- Cross-bar at the tip of a toy crane's jib. It ties the two jib plates together and carries the fixed end of the hoisting string.
- Datum: midway between the plates. Their inner faces are 10 mm to each side, and each plate is 2.5 mm thick.
- Each plate has a slot 5.91 mm long, lying level along the jib, and 2.5 mm high.
- An open hook-shaped link, 2.5 mm thick with an inner radius of 5.7 mm, hangs over the bar 7 mm to one side of the middle. It must swing, and come off when pushed up.
- Pull on the link: 0.17 N in work, 9.1 N straight down if the winch stalls.
- The plates must not spread or close up.
- 30,000 a year, fitted by hand, used indoors.

This is a short beam with its load close to one end. I lay a strip of 2.5 mm plywood flat, 20 mm long between the plates and 7 mm wide. It is laser cut.

The ends carry 6 mm tabs. The extra width leaves a 0.5 mm shoulder on each side, which stops against the plate and sets the 20 mm gap. A slit in each tab, 1.8 mm wide, takes a small tapping screw from outside, so the plates can't spread.

The slit runs 3 mm into the bar and ends just where the link hangs. There the section is 5.2 x 2.5 mm. At stall the moment is 9.1 x 3 x 17 / 20 = 23 N·mm, and 23 / 5.4 gives about 4 MPa, which is low for plywood. The 7 mm width also fits well inside the link's 11.4 mm bow, which rests on the bar's two upper edges.

CAD program (CadQuery, mm):

```python
"""Nose bar."""

import cadquery as cq

T = 2.5
NARROW_TAB = 6
LEAD_IN = 0.4  # on the corners of each tab
SLIT_W, SLIT_DEPTH = 1.8, 5.5
JIB_W = 25
BAR_L = 7

bar = cq.Workplane("XY").box(JIB_W - 2 * T, BAR_L, T, centered=(True, True, False))

# one strip through the bar makes the tabs on both edges
tabs = (
    cq.Workplane("XY")
    .box(JIB_W, NARROW_TAB, T, centered=(True, True, False))
    .edges("|Z")
    .chamfer(LEAD_IN)
)

# a slit in each tab takes a screw's point
slits = (
    cq.Workplane("XY")
    .rarray(JIB_W - SLIT_DEPTH, 1, 2, 1)
    .rect(SLIT_DEPTH, SLIT_W)
    .extrude(T)
)

result = bar.union(tabs).cut(slits)
```
